A 1.4 kg servo motor with a 60 mm flange slides 1.5 mm either way on a 12 mm cast wall to tension a toothed belt, and this piece holds its screws from the far side. The motor's flange is 6 mm thick with four plain holes for M4 on a 70 mm circle; the wall has matching slots, and a central opening 50.2 mm wide and 53.2 long. Behind the wall there is room for 85 mm in diameter round the motor's mid position, and the belt pulley starts 5.6 mm from the wall. Belt pull is about 100 N. The screws are M4 × 22 and are turned from the motor's side. 1,200 a year.

Four loose nuts in a closed belt case would be hard to hold and would turn in their slots. One plate with four M4 threads replaces them and slides along with the motor.

It is a ring of 4 mm S235, laser-cut, tapped and zinc-plated. The thickness follows from the stack: flange 6 and wall 12 leave 4 of the 22 mm screw, so its end is flush, and the pulley keeps 1.6 mm of air. The outside is 80, which stays within the 85 mm room when the motor slides 1.5. The bore of 54 clears the shaft and, at mid-slide, the wall's opening; at either end of the slide its edge laps 1.1 mm over the opening, which does no harm, as only the shaft passes through the plate. On the 70 mm circle that leaves 3 mm of metal outside each thread and 6 inside.

At only 2 kN a screw, friction holds 4 × 2,000 × 0.15 = 1,200 N against the belt's 100.

The model, in FreeCAD:

```python
"""J4 motor plate."""

import math

import FreeCAD as App
import Part
from FreeCAD import Vector


def polar(radius, angle):
    return radius * math.cos(math.radians(angle)), radius * math.sin(math.radians(angle))


def ring(pcd, count, start=0):
    return [polar(pcd / 2, start + k * 360 / count) for k in range(count)]


J4_MOTOR_PCD = 70
J4_MOTOR_SCREW = 4
bore, outside, width = 54, 80, 4

sheet = Part.makeCylinder(outside / 2, width)
openings = [Part.makeCylinder(bore / 2, width)]
threads = [Part.makeCylinder(J4_MOTOR_SCREW / 2, width, Vector(u, v, 0)) for u, v in ring(J4_MOTOR_PCD, 4, 45)]

result = sheet.cut(openings + threads)
Part.show(result)
```
